A pool cleaner sweeps with a roller in two halves that can turn at different speeds. Each half needs a rigid core under its soft brush; 80,000 cores a year, all alike.

Distances are from the core's inner end, next to a ring at the middle of the roller.
- Shared pin: 8 mm across, reaching 32 mm into the core. The core must be able to turn on it.
- The ring has a 3.9 mm peg, 16 mm off the axis and reaching 2.2 mm into the core, that one of the two cores drives.
- Outer end, at 134.7 mm: a drive plug with a 50 mm spigot, 10 mm long, and three lugs, 6 mm wide and 3 mm long, reaching 27.3 mm from the axis.
- Brush: a stretchy sleeve with a bore of 50.9 mm at the inner end and 53.7 mm at the outer, and three tapered grooves. It must not slip.
- Torque: 0.1 N m running, 0.8 N m when jammed.
- Runs flooded, at 110 rpm. Six 8 mm holes in the drive plug let the air out.

The core is a deep cup in moulded ABS: closed where the pin enters, open where the drive plug goes in. It comes off one long steel core, so the inside needs 0.6° of draft. The outside tapers to match, from 52 to 54.8 mm, and the wall stays 2.2 mm all along.

That outside is 1.1 mm larger than the sleeve's bore, so the brush grips by its own stretch. Three tapered keys in its grooves take the torque.

At the open end, three notches of 6.2 × 3.1 mm receive the lugs. A jam of 0.8 N m puts about 10 N on each, or 1.5 MPa on the wall's edge.

The pin runs in a boss 32 mm long, which keeps the half in line. A moulded hole would be tapered, so it is drilled straight to 8.2 mm. A 4.2 mm hole in the floor takes the peg; both cores have it, so one tool makes both.

The part in build123d (millimetres):

```python
"""Roller core."""

import math
from build123d import *

FINE_DRAFT = 0.6  # on deep walls, ribs and seats
SKIN = 2.2  # wall and floor of the cup
PLAY = 0.3
CLEANING_W = 275
CORE_D = 52
CORE_END_D = 54.8
CENTRE_RING_W = 5
BRUSH_L = (CLEANING_W - CENTRE_RING_W) / 2 - PLAY
ROLLER_PIN_D, ROLLER_PIN_L, ROLLER_BORE = 8, 70, 8.2


def slope(degrees):
    return math.tan(math.radians(degrees))


def post(d, foot, tip, at=(0, 0), draft=FINE_DRAFT):
    """A round boss or core pin along z, d across at its foot and narrowing to its tip."""
    plane = Plane((*at, foot), z_dir=(0, 0, tip - foot), x_dir=(1, 0, 0))
    h = abs(tip - foot)
    return Solid.make_cone(d / 2, d / 2 - h * slope(draft), h, plane) if draft else Solid.make_cylinder(d / 2, h, plane)


def outline(points, plane=Plane.XY):
    """A face through corners (u, v) or (u, v, radius)."""
    face = Face(Wire.make_polygon([p[:2] for p in points]))
    for u, v, r in (p for p in points if len(p) > 2 and p[2]):
        face = face.fillet_2d(r, [face.vertices().sort_by_distance((u, v, 0))[0]])
    return plane * face


def both_sides(points):
    """The corners of a figure that is even about v = 0, from those of one half."""
    return [*points, *((p[0], -p[1], *p[2:]) for p in reversed(points) if p[1])]


def level(z):
    return Plane.XY.offset(z)


def skin(*faces, ruled=True):
    return Solid.make_loft([f.outer_wire() for f in faces], ruled)


def box(x0, x1, y0, y1, z0, z1):
    return Solid.make_box(abs(x1 - x0), abs(y1 - y0), abs(z1 - z0), Plane((min(x0, x1), min(y0, y1), min(z0, z1))))


def around(shape, count, start=0):
    return [shape.rotate(Axis.Z, start + k * 360 / count) for k in range(count)]


def core_form(under=0):
    """The outside of a roller core with its three keys, or the bore that is stretched over it."""
    cone = Solid.make_cone(CORE_D / 2 - under, CORE_END_D / 2 - under, BRUSH_L)
    key = skin(*(outline(both_sides([(d / 2 - 1, w), (d / 2 + 1.2, w)]), level(z)) for z, d, w in ((0, CORE_D, 0.6), (BRUSH_L, CORE_END_D, 1.9))))
    return cone + around(key, 3, 60)


with BuildPart() as core:
    add(core_form())
    add(post(CORE_END_D - 2 * SKIN, BRUSH_L, SKIN), mode=Mode.SUBTRACT)
    add(post(ROLLER_PIN_D + 5, 1, ROLLER_PIN_L / 2 - 3))
    add([post(ROLLER_BORE, 0, 40, draft=0), post(4.2, 0, 3, (16, 0), 0), *around(box(20, 30, -3.1, 3.1, BRUSH_L - 3.1, BRUSH_L), 3)], mode=Mode.SUBTRACT)

result = core.part
```
